- This plate closes the back of a robot's base, carries its sockets and earths them to the base. It draws out with everything on it.
- Datum: plate centre, x across, y up, seen from outside.
- Base: opening 146 × 88 mm, M4 threads on 160 × 70, bare metal face at least 173 wide, from 75 below the centre to 55 above.
- Power socket at (−50, 0): cut-out 35 × 65, M4 screws on 32 × 83 from outside.
- Round sockets: M20 at (−9, 22), M12 at (−9, −5) and (−9, −27).
- Inside: board posts with M3 studs at (18, ±33) and (66, ±33); a cable carrier held by M4 screws from outside at (32, 21.5) and (32, 4.5); two M4 earth screws at (−25, −33) and (−25, −14).
- An AA cell, upright at (60, 0) behind the plate, is changed from outside. Its hatch has M3 screws at (57, ±38).
- Dry room; 1,000 a year.

Nearly everything here is a hole in a flat sheet, so I laser-cut it from S235 and tap it afterwards. At 170 × 102 mm it laps the base's opening by 12 mm at the sides and 7 mm above and below, and stays inside the milled face.

The thickness is 4 mm because the plate is also the nut for the power socket, earth screws, board posts and hatch. An M4 thread gets 4 / 0.7 = 5.7 turns, and only the round sockets need nuts behind it. Only the four corner screws and the two carrier screws get 4.5 mm clearance holes.

The cell's window is 28 × 59 mm, which leaves room to lift out a cell 14.5 mm across and 50.5 long. The finish is zinc: paint would insulate the plate from the base's bare face, and the earth path runs through that contact.

The part in build123d (millimetres):

```python
"""Connector plate."""

from collections import namedtuple
from math import cos, hypot, radians, sin, tan
from build123d import *

LEAD = 0.5
PITCH = {3: 0.5, 4: 0.7, 5: 0.8, 6: 1, 8: 1.25, 10: 1.5, 12: 1, 25: 1.5}
TAP_DRILL = {3: 2.5, 4: 3.3, 5: 4.2, 6: 5, 8: 6.8, 10: 8.5, 12: 11, 25: 23.5}
CLEAR = {3: 3.4, 4: 4.5, 5: 5.5, 6: 6.6, 8: 9}
BORE_LEAD_ANGLE = 30
UP = (0, 0, 1)
FAR = (0, 1, 0)
REAR = (1, 0, 0)
CARRIER_AT = (32, 42.5)
CARRIER_SCREWS = [(0, -21), (0, -38)]
PANEL_T = 4
PANEL = (170, 102)
PANEL_HOLES = (160, 70)
SOCKETS = dict(power=(-50, 0), encoder=(-9, 22), camera=(-9, -5), gripper=(-9, -27))
EARTHS_AT = [(-25, -33), (-25, -14)]
JUNCTION_HOLES = (48, 66)
JUNCTION_AT = (42, 0)
HATCH_AT = (57, 0)
HATCH_WINDOW = (28, 59)
HATCH_SCREWS = 76


def facing(at, out, x=None):
    """The plane through a point whose normal points out."""
    across, normal = Vector(x or (FAR if out[0] else REAR)), Vector(out)
    return Plane(origin=at, z_dir=out, x_dir=across - normal * across.dot(normal))


def polar(r, angle):
    return r * cos(radians(angle)), r * sin(radians(angle))


def bolt_circle(d, count, start=0.0, centre=(0, 0)):
    return [(centre[0] + u, centre[1] + v) for u, v in (polar(d / 2, start + 360 * k / count) for k in range(count))]


def corners(w, h, centre=(0, 0)):
    return [(centre[0] + i * w / 2, centre[1] + j * h / 2) for i, j in ((1, 1), (-1, 1), (-1, -1), (1, -1))]


def spots(out, level, points):
    """Points of the face that is square to one axis, at that level; each is given by its two other coordinates."""
    k = [abs(c) for c in out].index(1)
    return [(*p[:k], level, *p[k:]) for p in points]


Cut = namedtuple("Cut", "kind at out size depth over through")


def tapped(out, level, points, screw, depth, through=False):
    return Cut("tap", spots(out, level, points), out, screw, depth, 0, through)


def flare(lead, angle=BORE_LEAD_ANGLE):
    """By how much a lead-in cone changes a radius."""
    return lead * tan(radians(angle))


def pilot_hole(cut):
    """Diameter and full depth of the drill that goes ahead of a tap or reamer."""
    if cut.kind == "tap":
        return TAP_DRILL[cut.size], cut.depth + 2.5 * PITCH[cut.size]
    return round(cut.size - (0.2 if cut.size <= 13 else 0.5), 1), cut.depth + 1


def chamfered(profile):
    """The corners of a turned profile; a third number breaks that corner by so much."""
    points = []
    for before, corner, after in zip([profile[-1], *profile], profile, [*profile[1:], profile[0]]):
        for other in (before, after) if len(corner) == 3 else ():
            share = corner[2] / hypot(other[0] - corner[0], other[1] - corner[1])
            points.append((corner[0] + (other[0] - corner[0]) * share, corner[1] + (other[1] - corner[1]) * share))
        if len(corner) == 2:
            points.append(corner)
    return points


def turned(profile, on=Plane.XY):
    """A profile of (radius, height) revolved about the plane's normal."""
    with BuildPart() as part:
        with BuildSketch(Plane(on.origin, on.x_dir, -on.y_dir)):
            with BuildLine():
                Polyline(*chamfered(profile), close=True)
            make_face()
        revolve(axis=Axis(on.origin, on.z_dir))
    return part.part


def cutter(cut):
    """What one feature takes away, with its mouth at the origin."""
    if cut.kind in ("face", "pocket"):
        with BuildPart() as block:
            with BuildSketch(Plane.XY.offset(-cut.depth)):
                RectangleRounded(*cut.size) if cut.kind == "pocket" else Rectangle(*cut.size)
            extrude(amount=cut.depth + cut.over)
        return block.part
    if cut.kind == "seal_seat":
        r, lead = cut.size[0] / 2, cut.size[1]
        return turned([(0, 0), (r + flare(lead), 0), (r, -lead), (r, -cut.depth), (0, -cut.depth)])
    r = cut.size / 2
    wall = [(r, cut.over), (r, -cut.depth)]
    if cut.kind == "seat":
        wall = [(r + LEAD, 0), (r, -LEAD), (r, -cut.depth)]
    if cut.kind == "ream":
        wall = [(r + 0.3, 0), (r, -0.3), (r, -cut.depth)]
    if cut.kind == "sink":
        head, r = 1.12 * cut.size, CLEAR[cut.size] / 2  # ISO 10642
        wall = [(head, 0), (r, r - head), (r, -cut.depth)]
    floor = [(0, -cut.depth - (0.3 * cut.size if cut.kind == "drill" and not cut.through else 0))]
    if cut.kind in ("tap", "ream") and not cut.through:
        d, deep = pilot_hole(cut)
        floor = [(d / 2, -cut.depth), (d / 2, -deep), (0, -deep - 0.3 * d)]
    return turned([(0, wall[0][1]), *wall, *floor])


def machine(cuts):
    """Takes the features off the part that is being built."""
    tools = [(cut, cutter(cut)) for cut in cuts.values()]
    add([facing(at, cut.out).location * tool for cut, tool in tools for at in cut.at], mode=Mode.SUBTRACT)


HOOD_CUTOUT, HOOD_HOLES = (35, 65), (32, 83)  # bulkhead housing of size 10B
PANEL_CUTS = dict(hood=tapped(UP, PANEL_T, corners(*HOOD_HOLES, SOCKETS["power"]), 4, PANEL_T, True),
                  earth=tapped(UP, PANEL_T, EARTHS_AT, 4, PANEL_T, True),
                  board=tapped(UP, PANEL_T, corners(*JUNCTION_HOLES, JUNCTION_AT), 3, PANEL_T, True),
                  hatch=tapped(UP, PANEL_T, bolt_circle(HATCH_SCREWS, 2, 90, HATCH_AT), 3, PANEL_T, True))

with BuildPart() as plate:
    with BuildSketch():
        RectangleRounded(*PANEL, 4)
        with Locations(*corners(*PANEL_HOLES), *[(CARRIER_AT[0] - u, CARRIER_AT[1] + v) for u, v in CARRIER_SCREWS]):
            Circle(CLEAR[4] / 2, mode=Mode.SUBTRACT)
        with Locations(HATCH_AT):
            RectangleRounded(*HATCH_WINDOW, 2, mode=Mode.SUBTRACT)
        with Locations(SOCKETS["power"]):
            RectangleRounded(*HOOD_CUTOUT, 2, mode=Mode.SUBTRACT)
        with Locations(SOCKETS["encoder"]):
            Circle(10.2, mode=Mode.SUBTRACT)
        with Locations(SOCKETS["camera"], SOCKETS["gripper"]):
            Circle(6.2, mode=Mode.SUBTRACT)
    extrude(amount=PANEL_T)
    machine(PANEL_CUTS)

result = plate.part
```
